One layer of a gear case is open: the spacer between the case's front plate and a rear frame 152.4 mm deep. Sizes are from the main axis, with "down" toward the pinions.

Inside turn a rim of 1,227.5 mm tip diameter and two pinions of 467.5 mm, centred 665 down and 444.5 to each side. The gears are 200 mm wide and start 25.4 mm behind the front plate. Leave at least 20 mm behind them. The heads of four more M36 bolts, 22.5 mm high, stand on the front plate inside the case, on a 1,370 mm circle at 15, 45, 315 and 345 degrees from straight down.

These pass through to the neighbours:
- eight M36 bolts on a 1,370 mm circle, every 30 degrees from 75 to 285 degrees, counted from straight down
- M36 bolts at 950 down, and at 330 down, 655 to each side
- four 50 mm pins, driven through into the front plate, on the 1,370 mm circle at 90, 120, 240 and 270 degrees

Behind the frame, a plate carries a motor with a 580 mm flange on each pinion's axis, and all the case's layers share one outline round them. The case holds oil and passes on up to 394 kNm of reaction torque. Three a year.

Gears and gaps need 25.4 + 200 + 20 = 245.4 mm of depth, and the frame gives 152.4. A 101.6 mm plate brings the total to 254 and leaves 28.6 mm behind the gears. Flame cutting S355 suits three a year, avoids a pattern, and gives a ring that can be welded oil-tight to its neighbours.

The cavity follows the gears: a 627.5 mm radius round the rim leaves 13.7 mm, and 240 mm round each pinion leaves 6.2. The two pinion pockets run into one, which makes a simple cut and a sump, and clears the four bolt heads.

Round the rim the outside radius is 735 mm. The wall is then 107 mm, with at least 25 mm of steel on either side of every hole on the bolt circle. Bolt holes are 39 mm. The four pins are driven through 50 mm holes into the front plate. The torque itself passes through the ring's welds to both neighbours.

The part in CadQuery (millimetres):

```python
"""Case ring. Z is the main axis and X points down; the front plate lies against z = 0."""

from math import acos, atan2, cos, dist, pi, radians, sin
import cadquery as cq

T102 = 101.6
M36_CLEAR = 39
DOWEL_D = 50
HOUSING_CIRCLE = 1370
HOUSING_SCREWS = 12
COVER_D = 1470
GEAR_MODULE, RIM_TEETH, MOTOR_TEETH, MOTOR_ANGLE = 25, 48, 16, 33.75
MOTOR_R = GEAR_MODULE * (RIM_TEETH + MOTOR_TEETH) / 2
MOTORS = [(s * MOTOR_R * sin(radians(MOTOR_ANGLE)), -MOTOR_R * cos(radians(MOTOR_ANGLE))) for s in (1, -1)]  # across and up from the axis; both lie under it
MOTOR_FLANGE = 580


def ring(d, count, centre=(0, 0), start=0):
    """Points evenly round a circle."""
    return [(centre[0] + d / 2 * cos(a), centre[1] + d / 2 * sin(a)) for a in (radians(start + 360 * k / count) for k in range(count))]


def outline(*corners):
    """A closed wire drawn taut, anticlockwise, round circles (u, v, radius)."""
    spans = []
    for a, b in zip(corners, corners[1:] + corners[:1]):
        spans.append((a, b, atan2(b[1] - a[1], b[0] - a[0]) - acos((a[2] - b[2]) / dist(a[:2], b[:2]))))
    on = lambda c, angle: (c[0] + c[2] * cos(angle), c[1] + c[2] * sin(angle))
    wire = cq.Workplane("XY").moveTo(*on(corners[0], spans[0][2]))
    for (_, b, angle), (_, _, onward) in zip(spans, spans[1:] + spans[:1]):
        turn = (onward - angle) % (2 * pi)
        wire = wire.lineTo(*on(b, angle)).threePointArc(on(b, angle + turn / 2), on(b, onward))
    return wire.close()


HOUSING_HOLES = ring(HOUSING_CIRCLE, HOUSING_SCREWS, start=15)
CASE_HOLES = [p for p in HOUSING_HOLES if p[0] < HOUSING_CIRCLE * 0.2]
CASE_TIES = [(950, 0), (330, 655), (330, -655)]  # bolts round the motors
CASE_DOWELS = [p for p in ring(HOUSING_CIRCLE, HOUSING_SCREWS) if -0.3 * HOUSING_CIRCLE < p[0] < 1]
MOTOR_AT = [(-up, side) for side, up in MOTORS]


def case_outline():
    (up, side), r = MOTOR_AT[0], MOTOR_FLANGE / 2 + 10
    return outline((0, 0, COVER_D / 2), (up, -side, r), (CASE_TIES[0][0] + 50 - r, 0, r), (up, side, r))


t = T102

(up, side), r = MOTOR_AT[0], GEAR_MODULE * (MOTOR_TEETH / 2 + 1.6)
result = (
    case_outline()
    .extrude(t)
    .pushPoints([(0, 0)])
    .circle(GEAR_MODULE * (RIM_TEETH / 2 + 1.1))
    .cutThruAll()
    .pushPoints([(up, 0)])
    .slot2D(2 * (side + r), 2 * r, 90)
    .cutThruAll()
    .pushPoints(CASE_HOLES + CASE_TIES)
    .circle(M36_CLEAR / 2)
    .cutThruAll()
    .pushPoints(CASE_DOWELS)
    .circle(DOWEL_D / 2)
    .cutThruAll()
)
```
